The handle of a pipette is made of two shells that end in half-round spigots, and this part must keep those ends shut when the head is pushed sideways, a load of up to 156 N that tries to part them. Closed, the spigots measure 14.8 mm across and stand in a groove 16.5 mm in outside diameter and 1.7 mm deep. Inside them turns a brass bush, 12.7 mm across, whose end face stands 0.5 mm proud of the spigots. The head's tube, also 12.7 mm, screws into the bush by an M10 thread and tightens its shoulder toward that face with about 250 N. The part turns with the bush while the shells stand still, and it must come off by hand once the head is removed. It is in view and gets wiped with ethanol. 5,000 a year.

I make it a shallow cup. The rim goes over the spigots, and the floor is clamped between the tube's shoulder and the bush, so the head's own thread holds it and nothing else is needed.

The load is hoop tension in a thin rim; 303 stainless steel carries it, turns well and stands the wiping. The outside is 5/8 inch bar, 15.875 mm, left at stock size. A 14.875 mm bore leaves a 0.5 mm wall and at least 0.08 mm of play on the spigots, so the cup can turn. Ignoring the floor, the rim's section of 0.83 mm² carries 156 / 2 / 0.83 = 94 MPa.

The floor is 0.8 mm thick, with a 12.74 mm recess 0.3 mm deep that centres the cup on the bush. The clamped part is thus 0.5 mm thick, and the floor's inner face stays 0.2 mm off the spigots. A 10.2 mm hole passes the thread. It is drilled, bored and parted off, then tumbled.

The model, in build123d:

```python
"""Neck band. A cup over the shells' ends, which keeps them shut. The head clamps it to the swivel bush; with the head off, it slips off"""

from build123d import *

TUBE_D = 12.7
BUSH_X = 0.3
BAND_D, BAND_BORE, BAND_X, BAND_L, BAND_FLOOR, BAND_HOLE, BAND_SEAT = 15.875, 14.875, -0.2, 2.5, 0.8, 10.2, TUBE_D + 0.04


def turned(*rows):
    """A round piece about X, from the corners (x, diameter) of its section."""
    with BuildPart() as part:
        with BuildSketch():
            Polygon(*[(x, d / 2) for x, d in rows], align=None)
        revolve(axis=Axis.X)
    return part.part


seat = BUSH_X - BAND_X
with BuildPart() as part:
    add(turned((0, BAND_HOLE), (0, BAND_D), (BAND_L, BAND_D), (BAND_L, BAND_BORE + 0.3), (BAND_L - 0.3, BAND_BORE),
               (BAND_FLOOR, BAND_BORE), (BAND_FLOOR, BAND_SEAT), (seat, BAND_SEAT), (seat, BAND_HOLE)))

result = part.part
```
